This upright shaft carries the outer arm of a lift assist and turns in the elbow housing. Heights are from the main arm's pin, up positive.

- Bearings: 60 x 95 x 23 from -72 to -49; 50 x 80 x 20 from 158 to 178, closed by an M50 x 1.5 nut with tab washer. Housing bore between them: 73.
- Seal on 70 mm, -85 to -75. Housing's foot: -85.
- Brake disc: top at -108, eight M8 on 37 radius.
- Arm's neck: bore 60, -159 to -125, with an 18 x 11 x 50 key.
- Arm's collar: bore 54, -280 to -255, with four M16 levelling screws.
- Foot washer: three M10 on 14 radius.
- Top cap: 42 bore to 212, one M16 screw.

The arm's moment is 2.7 kN m, always in one plane of the shaft; brake torque is 286 N m. 40 a year.

At worst the whole moment enters as a couple between neck and collar, about 126 apart: 2.7 / 0.126 = 21 kN. The weakest section is the step to the 50 mm foot at -176, where 1.97 kN m gives 161 MPa. Just above the lower bearing the 56 waist has 147. Heat-treated 42CrMo4 leaves room for the notches at these steps.

It is turned from bar, with both bearing seats in one chucking so that they run true. Above an 88 collar every diameter steps down, so the shaft enters the housing from below and one nut at the top closes it. The collar stays 3 below the housing and carries the disc.

The keyway is 7 deep and lies at the side, where the arm's moment causes the least bending stress. Two flats, 2.5 deep at the foot, face the levelling screws that carry the moment.

The model, in build123d:

```python
"""Elbow post."""

import math
from typing import NamedTuple
from build123d import *

T25 = 25.4
LEAD_IN = 0.6  # chamfer at the mouth of a seat
EDGE = 1  # chamfer on turned corners
TIGHT = 0.02
COARSE = {4: 0.7, 5: 0.8, 6: 1, 8: 1.25, 10: 1.5, 12: 1.75, 16: 2, 20: 2.5}
UP = (0, 0, 1)
DOWN = (0, 0, -1)
STANDING = (Align.CENTER, Align.CENTER, Align.MIN)


class Bore(NamedTuple):
    """A round hole. how: cut (with the outline), drill, tap, ream, mill or bore. sink: the diameter of its countersink."""
    how: str
    d: float
    at: tuple
    along: tuple
    depth: float
    pitch: float = 0
    sink: float = 0
    blind: bool = False

    @property
    def pilot_depth(self):
        return self.depth + 3 * self.pitch * self.blind

    @property
    def pilot_d(self):
        return {"tap": round(self.d - self.pitch + 0.01, 1), "ream": round(self.d - (0.3 if self.d <= 13 else 0.5), 1)}.get(self.how, self.d)


def bores(how, d, points, along, depth, pitch=None, sink=0, blind=False):
    pitch = (pitch or COARSE[d]) if how == "tap" else 0
    sink = sink or (d + 2 * LEAD_IN if how in ("ream", "bore") else 0)
    return [Bore(how, d, tuple(p), tuple(along), depth, pitch, sink, blind) for p in points]


def sin(angle):
    return math.sin(math.radians(angle))


def cos(angle):
    return math.cos(math.radians(angle))


def polar(r, angle, centre=(0, 0)):
    return centre[0] + r * cos(angle), centre[1] + r * sin(angle)


def circle_of(r, count, start=0):
    return [polar(r, start + 360 * k / count) for k in range(count)]


def facing(origin, z_dir):
    return Plane(origin=origin, z_dir=z_dir).location


def relief(nut, z):
    """The groove between a bearing's seat and the thread of its nut: (diameter, from, to)."""
    return [(nut[0] - 1.5 * nut[1], z - 3, z + 1)]


B32012 = (60, 95, 23, 17.5)
B32010 = (50, 80, 20, 15.5)
KM10 = (50, 1.5, 70, 11, 1.25, 6, 2.5)
ELBOW_SEAL = (70, 95, 10)
TAB_SIDE_PLAY, TAB_FLOOR_PLAY, TAB_SLOT_LENGTH = 2, 0.5, 22  # the slot for the washer's inner tab


def tab_slot_size(nut):
    """Width and depth."""
    return nut[5] + TAB_SIDE_PLAY, nut[6] + TAB_FLOOR_PLAY


ELBOW_FOOT = -85
ELBOW_CONE_Z, ELBOW_TOP_CUP_Z, POST_TOP, POST_WAIST_D = -72, 158, 194, 56
ELBOW_CUP_Z, ELBOW_NUT_Z = ELBOW_CONE_Z + B32012[2], ELBOW_TOP_CUP_Z + B32010[2]
POST_PILOT_D = 42
POST_PILOT_TOP = 212
POST_FLAT_DEPTH, POST_FLAT_L = 2.5, 28  # the two levelling screws that carry the arm's moment bear on flats
KEY = (18, 11, 50)
KEY_Z = -145
KEY_SEAT = 7
POST_SEAT_END = -176
POST_COLLAR_D, ELBOW_DISC_Z, POST_FOOT_D = 88, -108, 50
ELBOW_DISC_SCREWS = circle_of(37, 8, 22.5)
KNUCKLE_FOOT = -255
POST_END = KNUCKLE_FOOT - T25
FOOT_SCREWS = circle_of(14, 3, 90)
POST_SEAT_D = B32012[0] - 0.25
ELBOW_POST_OUT = [POST_END, (POST_FOOT_D, POST_SEAT_END), (POST_SEAT_D, ELBOW_DISC_Z), (POST_COLLAR_D, ELBOW_FOOT - 3), (ELBOW_SEAL[0], ELBOW_CONE_Z),
                  (B32012[0] + TIGHT, ELBOW_CUP_Z + 2), (POST_WAIST_D, ELBOW_TOP_CUP_Z - 10), (B32010[0] + TIGHT, ELBOW_NUT_Z), (KM10[0], POST_TOP), (POST_PILOT_D - 0.1, POST_PILOT_TOP)]
ELBOW_RELIEF = relief(KM10, ELBOW_NUT_Z)
POST_END_HOLES = bores("tap", 10, [(x, y, POST_END) for x, y in FOOT_SCREWS], UP, 26, blind=True)
POST_TOP_HOLE = bores("tap", 16, [(0, 0, POST_PILOT_TOP)], DOWN, 26, blind=True)
POST_COLLAR_HOLES = bores("tap", 8, [(x, y, ELBOW_DISC_Z) for x, y in ELBOW_DISC_SCREWS], UP, 12, blind=True)


def contour(steps, inside=False, edge=EDGE):
    """The (r, z) line of a stepped round, [start, (diameter, end), ...], with a chamfer on each corner that stands out. A step's third number is the radius of a hollow at its foot."""
    sign, z, rounds, line = -1 if inside else 1, steps[0], steps[1:], []
    for k, (d, end, *hollow) in enumerate(rounds):
        r = d / 2
        drops = [sign * (r - rounds[j][0] / 2) if 0 <= j < len(rounds) else math.inf for j in (k - 1, k + 1)]
        first, last = (min(edge, 0.6 * drop) if drop > 0.1 and d else 0 for drop in drops)
        if hollow:
            face = line[-1][0] - r
            rise = min(hollow[0], face)
            line += [(r + rise, z)] * (rise < face) + [(r, z + math.sqrt(rise * (2 * hollow[0] - rise)))]
        else:
            line += [(r - sign * first, z), (r, z + first)] if first else [(r, z)]
        line += [(r, end - last), (r - sign * last, end)] if last else [(r, end)]
        z = end
    return line


def hollows(steps):
    """The radius of each hollow, by the diameter that it runs into."""
    return {d: hollow[0] for d, _, *hollow in steps[1:] if hollow}


def half_section(outside, inside=None, grooves=()):
    """What is revolved about z for a turned piece. grooves: (diameter, from, to)."""
    bore = contour(inside, True, LEAD_IN) if inside else [(0, outside[0]), (0, outside[-1][1])]
    line, radii = contour(outside) + bore[::-1], hollows(outside)
    with BuildSketch(Plane.XZ) as half:
        with BuildLine():
            for a, b in zip(line, line[1:] + line[:1]):
                if a[0] > b[0] and 2 * b[0] in radii:
                    RadiusArc(a, b, radii[2 * b[0]])
                elif a != b:
                    Line(a, b)
        make_face()
        for d, start, end in grooves:
            with Locations((d / 2, start)):
                Rectangle(100, end - start, align=(Align.MIN, Align.MIN), mode=Mode.SUBTRACT)
    return half.sketch


def add_holes(holes):
    for h in holes:
        with Locations(facing(h.at, h.along)):
            Cylinder(h.d / 2, h.depth, align=STANDING, mode=Mode.SUBTRACT)
            if h.sink:
                Cone(h.sink / 2, h.d / 2 - 0.1, (h.sink - h.d) / 2 + 0.1, align=STANDING, mode=Mode.SUBTRACT)
            if h.blind:
                Cylinder(h.pilot_d / 2, h.pilot_depth, align=STANDING, mode=Mode.SUBTRACT)
                with Locations((0, 0, h.pilot_depth)):
                    Cone(h.pilot_d / 2, 0, 0.3 * h.pilot_d, align=STANDING, mode=Mode.SUBTRACT)


def add_tab_slot(nut, top):
    width, depth = tab_slot_size(nut)
    with BuildSketch(Plane.YZ.offset(nut[0] / 2 - depth)) as slot:
        with Locations((0, top)):
            SlotOverall(2 * TAB_SLOT_LENGTH, width, rotation=90)
    extrude(slot.sketch, amount=2 * depth, mode=Mode.SUBTRACT)


with BuildPart() as post:
    revolve(half_section(ELBOW_POST_OUT, grooves=ELBOW_RELIEF), axis=Axis.Z)
    add_holes(POST_END_HOLES + POST_TOP_HOLE + POST_COLLAR_HOLES)
    add_tab_slot(KM10, POST_TOP)
    with Locations(*[(side * POST_FOOT_D / 2, 0, POST_END) for side in (-1, 1)]):
        Box(2 * POST_FLAT_DEPTH, POST_FOOT_D, POST_FLAT_L, align=STANDING, mode=Mode.SUBTRACT)
    with BuildSketch(Plane.XZ.offset(POST_SEAT_D / 2)):
        with Locations((0, KEY_Z)):
            SlotOverall(KEY[2], KEY[0], rotation=90)
    extrude(amount=-KEY_SEAT, mode=Mode.SUBTRACT)

result = post.part
```
